Please design the rear cross member of a drone's body ring. Datum: its middle, x along it, y rearward, z up. It closes the ring between two side beams, each 80 mm high and 40 mm wide, with outer faces at x = ±198 and ends cut at 45°.

These fasten to it, mirrored in x:
- hinge forks underneath, M5 at (112, 10.5), (138, -9), (138, 10.5), (154, -9) and (154, 10.5)
- corner plates on top, 5 mm holes at x = 91, 123 and 155, y = -9.5 and 5.5
- tray and cover on top, M4 at (30, -11) and (70, 0)
- a bonded rib inside at x = 146, with 3 mm pins above and below at y = -5.75, and a 3 mm glue port in front and behind.

Only the outside can be reached. The arms bend the beam with up to 354 N m in the vertical plane. It works outdoors in crop spray. 1,000 a year.

The side beams fix the outside at 80 by 40 mm and call for 45° ends, so this is a sawn length of box section, 396 mm over its outer face. 6061-T6 with a 2 mm wall is enough: 354 N m gives about 45 MPa where the fork and corner-plate holes weaken top and bottom, against a yield of some 240.

A 2 mm wall holds only two or three turns of an M5 or M4 thread, and no hand reaches inside. The holes are therefore sized for blind rivet nuts, 7 mm for M5 and 6 mm for M4, with a 0.5 mm countersink so that the nuts sit flush under the fork and tray. The corner plates get plain 5 mm holes, and the ribs 3 mm holes for pins and glue.

All holes go through one wall only, square to its face, so one drilling jig places them. Anodising protects the beam from spray.

The model, in build123d:

```python
"""Rear beam."""

from math import cos, radians, sin, tan
from build123d import *

SIDES = (1, -1)
REAR, FRONT = 1, -1
CORNERS = {"front right": (1, FRONT), "rear right": (1, REAR), "front left": (-1, FRONT), "rear left": (-1, REAR)}
SEAT_DRAFT = 0.6
CLEAR = {3: 3.4, 4: 4.5, 5: 5.5, 6: 6.6}  # ISO 273 clearance holes
NUT_HOLE = {4: 6, 5: 7}
NUT_HEAD = 0.5
RIVET_HOLE = 5
SPRING_PIN_D = 3
WASHERS = {"Pivot washer": (6.4, 18, 1.6), "Handle washer": (6.4, 12, 1.6), "Sealing washer": (4.3, 9, 0.8), "Washer M4": (4.3, 9, 0.8), "Washer M6": (6.4, 12, 1.6)}
RING_X, RING_Z = 198, 548
RING_Y = 390
BEAM_W, BEAM_R = 40, 3
BEAM_H, BEAM_WALL = 80, 2
DECK, KEEL = RING_Z + BEAM_H / 2, RING_Z - BEAM_H / 2
BAY_X, BAY_Y = RING_X - BEAM_W, RING_Y - BEAM_W
BEAM_X, BEAM_Y = RING_X - BEAM_W / 2, RING_Y - BEAM_W / 2
GUSSET_ROWS = (-5.5, 9.5)
GUSSET_END = (23, 55, 87)
GUSSET_SIDE = (6, 22, 39)
BLOCK_T = 12
BLOCK_GAP = 0.25
BLOCK_SCREW_Z = 31
RIB_T, RIB_AT = 5, 32  # a plate across each beam, so far from the corner
PLATE_PIN_X = -6
GLUE_PORT = 3
TIE_Y = 55
TIE_WALL = 1.5
PORT_D = 25
FRONT_PORT = (126, 556)  # x, z
PIVOT_X, PIVOT_Y = 234, 254
ARM_STEP = 33  # the front arms lie this far above the ring's middle, the rear arms as far below
ARM_OFFSET = 20
SEAT_X, SEAT_Z = RING_X - PIVOT_X, ARM_STEP - BEAM_H / 2
FLANGE_X = SEAT_X + 5
TONGUE_FLOOR = 5
TONGUE_SCREWS = [(-56, 66), (-56, 92), (-80, 107), (-80, 126.5), (-96, 107), (-96, 126.5), (-122, 126.5)]
FLANGE_SCREWS = [(42, 2), (76, 2)]  # y, z
PILLAR_SCREW_Y = -29
WINDOW_Y = 24
WINDOW_Z = 14
WINDOW_D = 22
CLIP_Y = 155
CLIP_X = RING_X - PIVOT_X - ARM_OFFSET
CLIP_FOOT, CLIP_SCREW_Z, CLIP_SCREW_Y = (3.2, 52, 54), -20, 19
SPLAY = 14.5
FOOT_X = 294
FOOT_D = 47
SKID_Y, LEG_Y, LEG_RISE = -13, 258, (KEEL - FOOT_D / 2) / cos(radians(SPLAY))
LEG_X = FOOT_X - LEG_RISE * sin(radians(SPLAY))
SOCKET_T = (5.4, 3.6)
SOCKET_RAMP = (-3, 12)  # y: the flange is thicker where three of its screws pull
SOCKET_SCREWS = [(-3, -33), (21, -33), (22.8, -8), (-3, 44)]
BULKHEAD_T = 2
WING_SCREWS = (-18, -54)
WING_SCREW_Y = 199
SHIM = WASHERS["Washer M4"][2]
GUIDE_Y = 126
GUIDE_T = 4
GUIDE_SCREW = (10, 36)
PAD_Y = -65
PAD_Z = RING_Z - 8
PAD_T = 4
PAD_SCREW = 20
SKIRT_Z = -58
HOOD_TAB_Y, HOOD_TAB = -211, (18, 20, 4)
WELLS = [(BEAM_X, 292), (70, BEAM_Y)]
WELL_FLOOR = 3
TRAY_WALL = 2.2
FRONT_TRAY_SCREWS = [(184, -9), (184, -25), (78, -9)]
FRONT_TRAY_BACK = 4.3
REAR_TRAY_EAR = (20, 46, 3)
REAR_TRAY_SCREWS = [(167, 254), (30, 359)]
PLATE, PLATE_Y, PLATE_HOLES, PLATE_SCREW_Y = (170, 72, 2), -401, (90, 11), 24.5
CUT = Mode.SUBTRACT


def plan(points):
    """A polygon; a third number rounds that corner."""
    clockwise = sum(a[0] * b[1] - a[1] * b[0] for a, b in zip(points, [*points[1:], points[0]])) < 0
    with BuildSketch() as sketch:
        Polygon(*[p[:2] for p in (points[::-1] if clockwise else points)], align=None)
        for x, y, r in (p for p in points if len(p) == 3):
            fillet(sketch.vertices().sort_by_distance((x, y, 0))[0], r)
    face = sketch.face()
    return Sketch([face if face.normal_at().Z > 0 else -face])


def about_y(half):
    return [*half, *[(-p[0], *p[1:]) for p in reversed(half)]]


def prism(sketch, start, end, draft=0, plane=Plane.XY):
    """The sketch, extruded from start to end along the plane's normal; it narrows by the draft."""
    height = abs(end - start)
    with BuildPart() as body:
        for face in sketch.faces():
            extrude(face if face.normal_at().Z > 0 else -face, height, taper=draft)
    solids = [s if end > start else s.mirror(Plane.XY) for s in body.solids()]
    return Part([s.moved(plane.location * Pos(0, 0, start)) for s in solids])


def hole(place, d, depth, sink=0, point=0):
    """What a drill takes out below a place, with its countersink and its point."""
    r = d / 2
    mouth = [(r + sink, 0), (r, -sink)] if sink else [(r, 0)]
    return turned([(0, 0), *mouth, (r, -depth), (0, -depth - point)]).moved(place)


def turned(profile, plane=Plane.XY):
    """A profile of (radius, height), revolved about the plane's normal."""
    with BuildPart() as body:
        revolve(plan(profile).moved(Plane.XZ.location), Axis.Z)
    return body.part.moved(plane.location)


def facing(point, normal):
    return Plane(tuple(point), z_dir=tuple(normal)).location


def four(spacing, y=0):
    return [(sx * spacing[0] / 2, y + sy * spacing[1] / 2) for sx in SIDES for sy in SIDES]


def at_fork(corner, x, y, z):
    sx, sy = corner
    return (sx * (PIVOT_X + x), sy * (PIVOT_Y + y), RING_Z + sy * (z - ARM_STEP))


def way(corner, x, y, z=0):
    sx, sy = corner
    return (sx * x, sy * y, sy * z)


def on_gusset(corner, x, y):
    sx, sy = corner
    return (sx * (BEAM_X - x), sy * (BEAM_Y - y), RING_Z + sy * BEAM_H / 2)


def socket_place(corner):
    sx, sy = corner
    return Pos(sx * LEG_X, SKID_Y + sy * LEG_Y, KEEL) * Rot(0, 0, 90 - 90 * sy)


def socket_thickness(y):
    return SOCKET_T[y > SOCKET_RAMP[0]]


def clip_place(corner):
    sx, sy = corner
    return Plane((sx * (PIVOT_X + ARM_OFFSET), -sy * CLIP_Y, RING_Z - sy * ARM_STEP), x_dir=(sx, 0, 0), z_dir=(0, sx * sy, 0)).location


def across_beam(x, y, outward, toward_end, thickness):
    """A plate that stands in a beam, against its outer wall."""
    return Plane((x, y, RING_Z), x_dir=outward, z_dir=toward_end).location * Pos(BLOCK_GAP, 0, -thickness / 2)


ALL = list(CORNERS.values())
FLIP = Rot(180, 0, 0)
PAD_PLACES = [Plane((x, y, PAD_Z), x_dir=(-ny, nx, 0), z_dir=(nx, ny, 0)).location
              for x, y, nx, ny in ((BAY_X, PAD_Y, -1, 0), (-BAY_X, PAD_Y, 1, 0), (0, -BAY_Y, 0, 1))]
GUIDE_PLACES = [Pos(s * BAY_X, GUIDE_Y, DECK) * Rot(0, 0, 90 - 90 * s) for s in SIDES]
GUSSET_HOLES = [*[(d, row) for d in GUSSET_END for row in GUSSET_ROWS], *[(row, d) for d in GUSSET_SIDE for row in GUSSET_ROWS if d > row]]
GUSSET_RIVETS = [facing(on_gusset(c, *at), way(c, 0, 0, 1)) for c in ALL for at in GUSSET_HOLES]
BLOCK_Y = PIVOT_Y + PILLAR_SCREW_Y
BLOCK_PLACES = [across_beam(sx * BEAM_X, sy * BLOCK_Y, (sx, 0, 0), (0, sy, 0), BLOCK_T) for sx, sy in ALL]
RIB_PLACES = [*[across_beam(sx * BEAM_X, sy * (BEAM_Y - RIB_AT), (sx, 0, 0), (0, sy, 0), RIB_T) for sx, sy in ALL],
              *[across_beam(sx * (BEAM_X - RIB_AT), sy * BEAM_Y, (0, sy, 0), (sx, 0, 0), RIB_T) for sx, sy in ALL]]
PLATE_PINS = [p * facing((PLATE_PIN_X, s * BEAM_H / 2, t / 2), (0, s, 0)) for plates, t in ((BLOCK_PLACES, BLOCK_T), (RIB_PLACES, RIB_T)) for p in plates for s in SIDES]
GLUE_PORTS = [p * facing((s * BEAM_W / 2 - BLOCK_GAP, 0, t / 2), (s, 0, 0)) for plates, t in ((BLOCK_PLACES, BLOCK_T), (RIB_PLACES, RIB_T)) for p in plates for s in SIDES]
PILLAR_SCREWS = [(PILLAR_SCREW_Y, ARM_STEP + s * BLOCK_SCREW_Z) for s in SIDES]
PILLAR_PLACES = [facing(at_fork(c, SEAT_X, y, z), way(c, 1, 0)) for c in ALL for y, z in PILLAR_SCREWS]
ARM_PORTS = [facing(at_fork(c, SEAT_X, WINDOW_Y, WINDOW_Z), way(c, 1, 0)) for c in ALL]
TRAY_PORTS = [*[facing(at_fork((s, end), SEAT_X - BEAM_W, WINDOW_Y, WINDOW_Z), (-s, 0, 0)) for end in (REAR, FRONT) for s in SIDES],
              *[facing((s * FRONT_PORT[0], face * BEAM_W / 2 - BEAM_Y, FRONT_PORT[1]), (0, face, 0)) for face in SIDES for s in SIDES]]
RING_SCREWS = [
    *[("fork", 5, 16, facing(at_fork(c, x, y, SEAT_Z), way(c, 0, 0, -1)), TONGUE_FLOOR) for c in ALL for x, y in TONGUE_SCREWS],
    *[("fork", 5, 16, facing(at_fork(c, SEAT_X, y, z), way(c, 1, 0)), FLANGE_X - SEAT_X) for c in ALL for y, z in FLANGE_SCREWS],
    *[("socket", 4, 16, socket_place(c) * Pos(c[0] * c[1] * x, y) * FLIP, socket_thickness(y) + SHIM) for c in ALL for x, y in SOCKET_SCREWS],
    *[("tie", 4, 12, Pos(s * BEAM_X, TIE_Y, KEEL) * FLIP, TIE_WALL) for s in SIDES],
    *[("clip", 4, 12, clip_place(c) * facing((CLIP_X, CLIP_SCREW_Z, s * CLIP_SCREW_Y), (1, 0, 0)), CLIP_FOOT[0] - CLIP_SCREW_Y * tan(radians(SEAT_DRAFT)))
      for c in ALL for s in SIDES],
    *[("pad", 4, 12, p * Pos(x, y), PAD_T) for p in PAD_PLACES for x, y in four((2 * PAD_SCREW, 2 * PAD_SCREW))],
    *[("guide", 4, 12, p * Pos(GUIDE_SCREW[0], s * GUIDE_SCREW[1]), GUIDE_T) for p in GUIDE_PLACES for s in SIDES],
    *[("bulkhead", 4, 12, facing((s * BAY_X, WING_SCREW_Y, DECK + z), (-s, 0, 0)), BULKHEAD_T + SHIM) for s in SIDES for z in WING_SCREWS],
    *[("front tray", 4, 12, facing((x, -RING_Y, DECK + z), (0, -1, 0)), FRONT_TRAY_BACK - (z - SKIRT_Z - TRAY_WALL) * tan(radians(SEAT_DRAFT)))
      for x, z in about_y(FRONT_TRAY_SCREWS)],
    *[("plate", 4, 12, Pos(x, y, DECK), PLATE[2]) for x, y in four(PLATE_HOLES, PLATE_Y + PLATE_SCREW_Y)],
    *[("rear tray", 4, 12, Pos(x, y, DECK), REAR_TRAY_EAR[2]) for x, y in about_y(REAR_TRAY_SCREWS)],
    *[("cover", 4, 12, Pos(x, y, DECK), WELL_FLOOR) for x, y in about_y(WELLS)],
    *[("cover", 4, 12, Pos(s * BEAM_X, HOOD_TAB_Y, DECK), HOOD_TAB[2]) for s in SIDES],
]
BEAMS = {"right": (Pos(BEAM_X, 0, RING_Z) * Rot(0, 0, -90), RING_Y), "left": (Pos(-BEAM_X, 0, RING_Z) * Rot(0, 0, 90), RING_Y),
         "front": (Pos(0, -BEAM_Y, RING_Z) * Rot(0, 0, 180), RING_X), "rear": (Pos(0, BEAM_Y, RING_Z), RING_X)}


def beam_holes(which):
    """(place, diameter, countersink) of the holes in one beam."""
    place, half = BEAMS[which]
    holes = [*[(p, NUT_HOLE[m], NUT_HEAD) for _, m, _, p, _ in RING_SCREWS], *[(p, CLEAR[6], 0) for p in PILLAR_PLACES],
             *[(p, RIVET_HOLE, 0) for p in GUSSET_RIVETS], *[(p, SPRING_PIN_D, 0) for p in PLATE_PINS], *[(p, GLUE_PORT, 0) for p in GLUE_PORTS],
             *[(p, WINDOW_D, 0) for p in ARM_PORTS], *[(p, PORT_D, 0) for p in TRAY_PORTS]]
    holes = [(place.inverse() * p, d, sink) for p, d, sink in holes]
    return [(p, d, sink) for p, d, sink in holes if abs(p.position.Y) < BEAM_W / 2 + 0.1 and abs(p.position.X) < half - BEAM_W / 2 + p.position.Y]


def box_section(w, h, wall, r):
    with BuildSketch() as section:
        RectangleRounded(w, h, r)
        RectangleRounded(w - 2 * wall, h - 2 * wall, r - wall, mode=CUT)
    return section.sketch


which = "rear"

half = BEAMS[which][1]
with BuildPart() as part:
    add(prism(box_section(BEAM_W, BEAM_H, BEAM_WALL, BEAM_R), -half - 1, half + 1, plane=Plane.YZ))
    for s in SIDES:
        split(bisect_by=Plane((s * half, BEAM_W / 2, 0), z_dir=(s, -1, 0)), keep=Keep.BOTTOM)
    add([hole(p, d, BEAM_WALL + 0.1, sink) for p, d, sink in beam_holes(which)], mode=CUT)

result = part.part
```
